- Ends one upright of a tubular push handle and makes it removable from its bracket.
- Tube: steel, 28 mm outside, 2 mm wall, cut square; its length can be set to suit. Tube and foot are chrome plated as one.
- Bracket: a seat 5 mm thick, with a 44 mm wide flat and a 13 mm hole. The seat's top face is the datum.
- From below, an M12 x 25 screw with a 2.5 mm washer reaches 17.5 mm above the datum.
- Load: 150 Nm of bending at the seat, in both directions, from a hard push or pull.
- 3,000 a year.

The bending tries to tip the foot about its edge, and the screw holds it down. A 40 mm disc uses most of the 44 mm flat and keeps the screw's pull to 150 Nm / 0.02 m = 7.5 kN. The bare 28 mm tube would raise this to nearly 11 kN.

The foot is turned from S235 bar, which welds easily to the tube. A spigot 23.7 mm across and 20 mm long centres it in the tube's 24 mm bore, and the tube's end stands on a disc 16 mm thick, where it is welded all round.

The M12 thread is 28 mm deep, so all 17.5 mm of the screw's reach engages. The 10.2 mm tapping hole runs right through, which also lets the plating bath drain from the upright. The thread is therefore left open during plating, as a masking plug would shut this drain, and is cleared with an M12 tap afterwards.

The part in OpenSCAD (millimetres):

```openscad
// Handle foot.

$fn = 96;

FOOT_D = 40;
FOOT_H = 16;
FOOT_SPIGOT = [23.7, 20];  // diameter, height
FOOT_THREAD = 28;
FOOT_DRILL = 10.2;

THREAD_D = 12;  // M12
CHAMFER = 1.5;
eps = 0.01;

// Upright cylinder with its top edge chamfered
module chamfered_cylinder(d, h, c) {
    rotate_extrude()
        polygon([
            [0, 0],
            [d / 2, 0],
            [d / 2, h - c],
            [d / 2 - c, h],
            [0, h]
        ]);
}

difference() {
    union() {
        chamfered_cylinder(FOOT_D, FOOT_H, CHAMFER);

        // The spigot runs down through the foot
        chamfered_cylinder(FOOT_SPIGOT[0], FOOT_H + FOOT_SPIGOT[1], CHAMFER);
    }

    translate([0, 0, -eps])
        cylinder(d = FOOT_DRILL, h = FOOT_H + FOOT_SPIGOT[1] + 2 * eps);

    translate([0, 0, -eps])
        cylinder(d = THREAD_D, h = FOOT_THREAD + eps);  // M12
}
```
